- Task: guide and locate a cart's battery as it slides in from the right, and hold it fore and aft.
- Datum: the centre of the battery's footprint on the chassis floor, x to the rear, y to the right.
- Battery: 160 mm in x, 220 mm in y, 115 mm high, 4.5 kg.
- A strap goes in with the battery. Its feet reach y = ±138 mm and carry M5 threads at x = ±22, y = ±128. They are 2 mm thick, and a foam pad between strap and battery holds them 2.6 mm above this part's floor until the screws draw them down.
- Four screws reach those threads from under the floor, through this part. The strap must stop where the holes line up.
- The floor has two more M5 threads at x = ±22, y = -143. It has two windows of 134 x 90 mm, at y = ±52.
- Room: x from -100 to +87 mm.
- Dry, with bumps from shop floors. The battery is changed by hand.
- 100 a year.

A sliding battery wants two rails and a floor, which one bent channel gives. I cut it from 2 mm 5052 aluminium and fold up both sides to 26 mm. That needs no tooling at 100 a year, and this alloy bends well at a 2 mm radius.

The inside is 161.6 mm wide, 0.8 mm of play on each side of the battery. The channel runs from y = -153 to +138, so the strap's feet rest on it at both ends.

Two 5.5 mm holes at y = -143 take the screws that fix the cradle to the floor. They have a second job: to stop the strap with its threads over the other four 5.5 mm holes. A 9.5 mm button head begins at about y = -138, just where the strap's foot ends, but it is domed and only 2.75 mm high. The foot comes in 2.6 mm up, so it would meet at most the top 0.15 mm of a bare head and could ride over. Each head therefore stands on a round steel spacer, 10 mm across and 4 mm high, with an M5 x 12 screw. The spacer's side begins at y = -138 and catches the foot over 1.4 mm of its height. Two windows match those in the floor and save about 130 g.

The part in CadQuery (millimetres):

```python
"""Battery cradle. The battery and its strap slide in along it from the right, until the strap meets the spacers under the heads of its two screws (not drawn)."""

import cadquery as cq

CLEAR = {3: 3.4, 4: 4.5, 5: 5.5, 6: 6.6, 8: 9}  # ISO 273 clearance holes
BATTERY = (160, 220, 115)
STRAP_BOLTS = (22, 128)
BATTERY_PLAY = 0.8
CRADLE_Y = -143
CRADLE_WINDOWS = (134, 90, 104)
CRADLE_H = 26
SHEET_T = 2

SIDES = (-1, 1)
STRAP_SCREWS = [(u * STRAP_BOLTS[0], v * STRAP_BOLTS[1]) for u in SIDES for v in SIDES]
CRADLE_SCREWS = [(u * STRAP_BOLTS[0], CRADLE_Y) for u in SIDES]

t = SHEET_T
inside = BATTERY[0] + 2 * BATTERY_PLAY
y0, y1 = CRADLE_Y - 10, STRAP_BOLTS[1] + 10

# Sheet bent up along both sides
channel = (
    cq.Workplane("XY", origin=(0, y0, 0))
    .box(inside + 2 * t, y1 - y0, CRADLE_H, centered=(True, False, False))
    .edges("|Y and <Z")
    .fillet(2 * t)
)
hollow = (
    cq.Workplane("XY", origin=(0, y0, t))
    .box(inside, y1 - y0, CRADLE_H - t, centered=(True, False, False))
    .edges("|Y and <Z")
    .fillet(t)
)

windows = (
    cq.Workplane("XY")
    .rarray(1, CRADLE_WINDOWS[2], 1, 2)
    .rect(*CRADLE_WINDOWS[:2])
    .extrude(t)
    .edges("|Z")
    .fillet(10)
)
holes = (
    cq.Workplane("XY")
    .pushPoints(STRAP_SCREWS + CRADLE_SCREWS)
    .circle(CLEAR[5] / 2)
    .extrude(t)
)

result = channel.cut(hollow).cut(windows).cut(holes)
```
